We need a spacer for the front idler wheel of a small tracked robot, one on each side of the wheel, 120 a year. All sizes run along the wheel's axis from its middle plane.

The wheel turns on two 6001 bearings (12 bore, inner ring about 17 outside), which fill 0 to 8 on each side. The spacer locates in its bearing's inner ring and carries the load to the frame plate, whose inner face is at 32. An M8 bolt runs through everything. The wheel's side, which turns, is at 21.

The axle slides in slots to tension the track. An M5 screw does this on each side: it comes from the front, square to the axle and through its centre line, at 27. It pulls with up to 500 N.

The wheel is pushed between the plates with its spacers already on, and there is only 0.4 to spare. Wet soil gets everywhere.

Two jobs meet here: spacing the wheel and taking the tension screw. I turn both into one piece of stainless 304, which stays bare in wet soil and keeps a usable thread.

The inner end is a k6 seat for the 12 bore. It starts 0.5 from the wheel's middle, so the two sleeves never touch. At 8 it steps up to 16, which bears on the inner ring and stays inside its 17. The bore is 8.5 for the M8 bolt.

From 22 to 32 the sleeve grows to a collar of 24. That leaves 1 mm to the turning wheel and puts the M5 thread at 27 in the collar's middle. The thread has (24 − 8.5) / 2 = 7.75 mm of metal; 500 N on the screw's 14.2 mm² is 35 MPa.

The outer rim has a 1 mm chamfer, which leads the wheel in between the plates.

The model, in build123d:

```python
"""Idler sleeve."""

from build123d import *

FRONT = (1, 0, 0)
UNDER = (Align.CENTER, Align.CENTER, Align.MAX)
BEARING_BORE = 12
BEARING_W = 8
SLEEVE_D, SLEEVE_BORE, SLEEVE_LEAD, COLLAR_D, COLLAR_W = 16, 8.5, 1, 24, 10
SLEEVE_SEAT = (BEARING_BORE + 0.006) / 2  # the middle of k6
PLATE = 3
FRAME_W = 70
TENSION_Y = 27


def at(point, way):
    """A place whose z points along way."""
    return Location(Plane(point, z_dir=way))


def drill(places, d, depth):
    """Holes that go down from each place."""
    with Locations(*places):
        Cylinder(d / 2, depth, align=UNDER, mode=Mode.SUBTRACT)


def outline(points, r=0):
    with BuildSketch() as shape:
        Polygon(*points, align=None)
        if r:
            fillet(shape.vertices(), r)
    return shape.sketch


def turned(profile):
    """The half section (radius, z) of a round piece."""
    return Plane.XZ * outline(profile)


def sleeve_profile(collar):
    """From the end that is pressed into the bearing outward; z = 0 is the wheel's middle."""
    end, seat, r = FRAME_W / 2 - PLATE, SLEEVE_SEAT, (COLLAR_D if collar else SLEEVE_D) / 2
    step = [(SLEEVE_D / 2, end - COLLAR_W), (r, end - COLLAR_W)] * collar
    return [(seat - 0.4, 0.5), (seat, 0.9), (seat, BEARING_W), (SLEEVE_D / 2, BEARING_W), *step, (r, end - SLEEVE_LEAD), (r - SLEEVE_LEAD, end)]


collar = True

profile = sleeve_profile(collar)
with BuildPart() as sleeve:
    revolve(turned([(SLEEVE_BORE / 2, profile[0][1]), *profile, (SLEEVE_BORE / 2, profile[-1][1])]), Axis.Z)
    if collar:
        drill([at((COLLAR_D / 2, 0, TENSION_Y), FRONT)], 5, COLLAR_D / 2)

result = sleeve.part
```
